A gas spring helps to lift a robot's arm by pulling on a pin at the arm's rear lug. The lug is 52 mm thick, with a 36 mm H7 bore and a machined face 72 mm across on its outer side. That face is the datum. It has three M8 threads, 17 mm deep, on a 52 mm circle round the bore. On the far side of the lug sits the spring's rod end. Its inner ring has a 30 mm bore, is 22 mm wide with 0.6 mm chamfers, and has its middle 75 mm from the datum. The spring pulls square to the pin with up to 20 kN. As the arm swings through 140°, the pull turns by about 200° round the pin. The ring must not creep on the pin, and it has to come off when the rod end is worn. Production is 500 a year, for a dusty hall.

The pin is a cantilever. Its load acts 23 mm outside the lug, so the 36 mm section there bears 20,000 × 23 / 4,580 = 100 MPa. At the journal's shoulder the lever is 11 mm, which gives 85 MPa on 30 mm less the M12 hole, and an estimated 200 in the fillet. The pull turns round the pin as the arm swings, so this bending reverses; 42CrMo4 bears that too.

I turn it and grind both seats. The fillet is 0.5 mm, just inside the ring's 0.6 mm chamfer.

A flange, 70 × 10 mm with three M8 screws, holds the pin on the lug's outer face and keeps it from turning. The journal is 0.012 mm over size and 21 mm long. The 22 mm ring stands 1 mm proud, so a washer and an M12 end screw clamp it to the shoulder. Only the ball moves, and the journal needs no hardening.

CAD program (OpenSCAD, mm):

```openscad
// Crank pin.

$fn = 96;

eps = 0.2;

LEAD_IN = 0.5;
TIGHT = 0.012;  // the journal's excess over the ring's bore, the middle of m5

BALANCER_Y = 115;
PIN_SEAT = 36;
PIN_SCREWS = 52;  // bolt circle
CRANK_FACE = 190;
ROD_END_BORE = 30;
ROD_END_WIDTH = 22;

CRANK_SHOULDER = CRANK_FACE - BALANCER_Y - ROD_END_WIDTH / 2;
CRANK_FILLET = 0.5;

journal = ROD_END_BORE + TIGHT;
seat = PIN_SEAT - 0.03;
start = -CRANK_SHOULDER - (ROD_END_WIDTH - 1);

flange = 70;
flange_thickness = 10;
screw_clearance = 9;  // M8

// M12 thread in the journal's end
thread_d = 12;
pitch = 1.75;
drill = 10.3;
engaged = 26;
thread = ceil(engaged + 1.5 * pitch);
depth = thread + ceil(2 * pitch);
point = drill / 2 * tan(31);

module turned_pin() {
    rotate_extrude()
        polygon(concat(
            [
                [0, start],
                [journal / 2 - LEAD_IN, start],
                [journal / 2, start + LEAD_IN]
            ],
            // fillet under the shoulder
            [for (a = [180 : -7.5 : 90]) [
                journal / 2 + CRANK_FILLET * (1 + cos(a)),
                -CRANK_SHOULDER + CRANK_FILLET * (sin(a) - 1)
            ]],
            [
                [seat / 2 - LEAD_IN, -CRANK_SHOULDER],
                [seat / 2, -CRANK_SHOULDER + LEAD_IN],
                [seat / 2, 0],
                [flange / 2 - LEAD_IN, 0],
                [flange / 2, LEAD_IN],
                [flange / 2, flange_thickness - LEAD_IN],
                [flange / 2 - LEAD_IN, flange_thickness],
                [0, flange_thickness]
            ]
        ));
}

module pin_holes() {
    for (a = [90, 210, 330])
        rotate([0, 0, a])
            translate([PIN_SCREWS / 2, 0, -eps])
                cylinder(d = screw_clearance, h = flange_thickness + 2 * eps);
}

// Tapped hole with its drill point, going up from z = 0
module crank_pin_thread() {
    rotate_extrude()
        polygon([
            [0, -eps],
            [thread_d / 2, -eps],
            [thread_d / 2, thread],
            [drill / 2, thread],
            [drill / 2, depth],
            [0, depth + point]
        ]);
}

difference() {
    turned_pin();
    pin_holes();
    translate([0, 0, start]) crank_pin_thread();
}
```
